A 90 kg control cabinet stands on two arms under a platform. Its roof needs one steadying point, so that it cannot rock when the door is opened or pulled.

Above the roof is a platform beam, a tube 50 mm wide. With the beam's underside as z = 0, the roof is at z = -22 mm. The roof is 1.5 mm sheet with a 9 mm hole on the beam's centre line. An M8 x 16 bolt comes up through it from inside, with a 2 mm sealing washer under its head. Take 450 N sideways, half the cabinet's weight. Water must not get into cabinet or beam. One is needed a year.

The job is to fill a 22 mm gap and give the bolt a thread without piercing the beam. A block of 30 x 30 mm solid bar, drawn 21 mm long and sawn to fit, does both.

It is welded to the beam's underside, with 10 mm of tube face free on either side. Its lower face lies flat on the roof and covers about 10 mm all round the 9 mm hole.

A block of the full 22 mm would leave no play, and the cabinet has to slide in under it. A welded frame is easily 1 or 2 mm out between arms and beam, and if it is tight the cabinet jams. So the block is 1 mm shorter than the gap: 21 mm if the frame is true. Before sawing, measure from the arms to the beam, take off the cabinet's height and 1 mm more, and saw the block to that. The bolt draws the thin roof up the last millimetre.

Of the bolt's 16 mm, 12.5 mm is left for the thread after washer and sheet, or about one and a half diameters. The M8 thread runs right through the block, so no blind tapping is needed; the beam closes its upper end.

Sideways, 450 x 21 mm = 9.5 N m on a 4500 mm³ section is 2.1 MPa. The size comes from the thread and the seat, not from strength. 304 matches the beam for welding and needs no paint.

The part in build123d (millimetres):

```python
"""Cabinet stay. z = 0 is its face on the beam, and z points down, to the roof at z = 22."""

from build123d import *

BAR_30 = (30, 30)
UNDER = (Align.CENTER, Align.CENTER, Align.MAX)
CABINET_STAY_L = 21  # for a true frame; saw it to the measured gap less 1, so that the cabinet slides in


def blank(length, width, radius=0, x=0, y=0):
    with BuildSketch() as section:
        with Locations((x, y)):
            RectangleRounded(length, width, radius) if radius else Rectangle(length, width)
    return section.sketch


def drill(points, d, depth=None, plane=Plane.XY):
    """Holes at points of a plane: right through, or to a depth under it."""
    with Locations(*[plane.location * Pos(*point) for point in points]):
        Cylinder(d / 2, depth, align=UNDER, mode=Mode.SUBTRACT) if depth else Hole(d / 2)


with BuildPart() as piece:
    extrude(blank(*BAR_30), CABINET_STAY_L)
    drill([(0, 0)], 8)

result = piece.part
```
